- Covers the clamp at a robot arm's joint and keeps dust and splashed coolant out of it.
- Seat: the clamp's outside, 114 mm across, between two shoulders of 116 mm that stand 12 mm apart. At three of the five places one shoulder is the end of a cast housing's side port, and only 114.8 mm across for most of its round.
- At three of the five places one shoulder is a smooth plastic ring that turns past the cover at up to 30 rpm.
- It is slid over a 116 mm shoulder once the clamp is closed, and aside again for service, without tools.
- It may stand up to 1.5 mm proud of the shoulders.
- Five an arm, 30,000 a year

It must stretch over a shoulder, grip and seal with nothing to fasten it, so it is a plain band of NBR, which stands up to coolant and oil. It is pressed in a shut mould.

The bore is 112.4 mm. On its 114 mm seat the band is stretched by 1.4 %, enough to keep it there, and passing the shoulder takes 3 %, which a hand can manage. At 12.4 mm it is 0.4 mm wider than its room, so both edges press on their shoulders and close the gap. More width would add drag where one side turns. The band is 1.8 mm thick, so 116 mm outside before it is stretched, and stands about 0.8 mm proud of a 116 mm shoulder, which also gives a fingertip something to push against.

The 114.8 mm shoulders set the thickness. The band stands 1.4 mm proud there, within the 1.5 mm allowed; a 2 mm band would stand 1.6 mm proud, 0.1 mm too much.

The part in CadQuery (millimetres):

```python
"""Large flat ring."""

import cadquery as cq

CLAMP_SHOULDER = 6
BAND_PRESS = 0.2  # a flat ring's edges press on the shoulder and the wear ring
CLAMP_BAND = 2 * (CLAMP_SHOULDER + BAND_PRESS)
BAND, BAND_SEAT, BAND_STRETCH = 1, 1, 0.8  # 1.8 thick, to stand less than 1.5 proud of the side port

r = 58
width = CLAMP_BAND

inner, outer = r - BAND_SEAT - BAND_STRETCH, r - BAND_SEAT + BAND
ring = cq.Workplane("XY").circle(outer).circle(inner).extrude(width / 2, both=True)

result = ring
```
